The armature of a contactor hangs from its plastic carrier on one cross piece, and that piece is yours. It passes through a cheek, the armature and a second cheek, all in line.

Taking the armature's middle as zero: the armature is 16 mm thick. The cheeks are 1.5 mm thick, with outer faces at ±9.7. All three have slots 5.2 mm wide and 1.0 high. The piece goes in from one side, through a window 7.4 x 2.0 mm further out. Return springs of 7 mm diameter stand in line with it, centred at ±15, so nothing may reach past ±11.5.

Through it the armature pulls the carrier down against 38 N of springs each time the magnet shuts, with a shock at every stroke, and it must not work loose. Fitting has to be one push, since we build 100,000 a year. The armature must be free to rock slightly.

A flat strip of hard spring steel, 0.8 mm thick, carries the load and locks itself, so it is one blanking with no bends.

A head 6.6 mm wide stops against the first cheek. The shank is 5 mm wide. From the other end a 2 mm slit, 16 mm long, makes two legs 1.5 mm wide, with 0.5 mm barbs that spring out behind the second cheek. To pass the 5.2 mm slots each leg bends in by 0.4 mm. Over about 15 mm that means 1.5 x 206,000 x 1.5 x 0.4 / 15.2² = 800 MPa, which hard strip stands. With a 10 mm slit it would be over 2,000 MPa.

Each cheek takes 19 N. On the slit side that load acts about 0.95 mm out from the armature's face, so the legs see 19 x 0.95 / 0.32 = 56 MPa.

The overall length of 21.6 mm keeps the ends at ±10.8, clear of the springs. There is 0.3 mm of end play, and 0.2 mm of height in the slots lets the armature rock.

The model, in build123d:

```python
"""Retainer."""

from build123d import *

DRAFT = 0.5
PLAY = 0.2
RETAINER = (21.6, 5, 0.8)
RETAINER_HEAD, RETAINER_BARB, RETAINER_SLIT, RETAINER_R = 6.6, 0.5, (16, 2), 0.1
CHEEK_X = 9.7


def flip(points, su, sv):
    return [(su * u, sv * v, *r) for u, v, *r in points]


def mirrored(points, middle=0):
    """A whole outline from its right half."""
    return [(middle + u, v, *r) for u, v, *r in points + flip(points, -1, 1)[::-1]]


def pad(outline, start, end, mode=Mode.ADD, on=Plane.XY, r=0, draft=DRAFT):
    """Sketches a list of corners (u, v[, radius]), or a circle (u, v, d), at start and extrudes to end, narrowing by the draft."""
    plane = on.offset(start)
    with BuildSketch(plane) as sketch:
        if isinstance(outline, tuple):
            with Locations(outline[:2]):
                Circle(outline[2] / 2)
        else:
            Polygon(*[corner[:2] for corner in outline], align=None)
            if r:
                fillet(sketch.vertices(), r)
            for u, v, radius in (corner for corner in outline if len(corner) == 3):
                fillet(sketch.vertices().sort_by_distance((u, v))[0], radius)
    way = plane.z_dir * (end - start)
    solid = Solid.extrude(sketch.sketch.face(), way)
    if draft:
        sides = [f for f in solid.faces() if abs(f.normal_at().dot(plane.z_dir)) < 0.5]
        solid = solid.draft(sides, Plane(plane.origin, z_dir=way), draft)
    add(solid, mode=mode)


def retainer_outline():
    """A head bears on one cheek of the carrier; two barbed legs spring out behind the other."""
    end, x, cheek = RETAINER[0] / 2, RETAINER[1] / 2, CHEEK_X + 0.15
    head, barb, slit = RETAINER_HEAD / 2, x + RETAINER_BARB, RETAINER_SLIT[1] / 2
    return mirrored([(head, end), (head, cheek), (x, cheek), (x, -cheek), (barb, -cheek), (barb, -cheek - PLAY), (x, -end),
                     (slit, -end), (slit, RETAINER_SLIT[0] - end)])


with BuildPart() as retainer:
    pad(retainer_outline(), 0, RETAINER[2], r=RETAINER_R, draft=0)

result = retainer.part
```
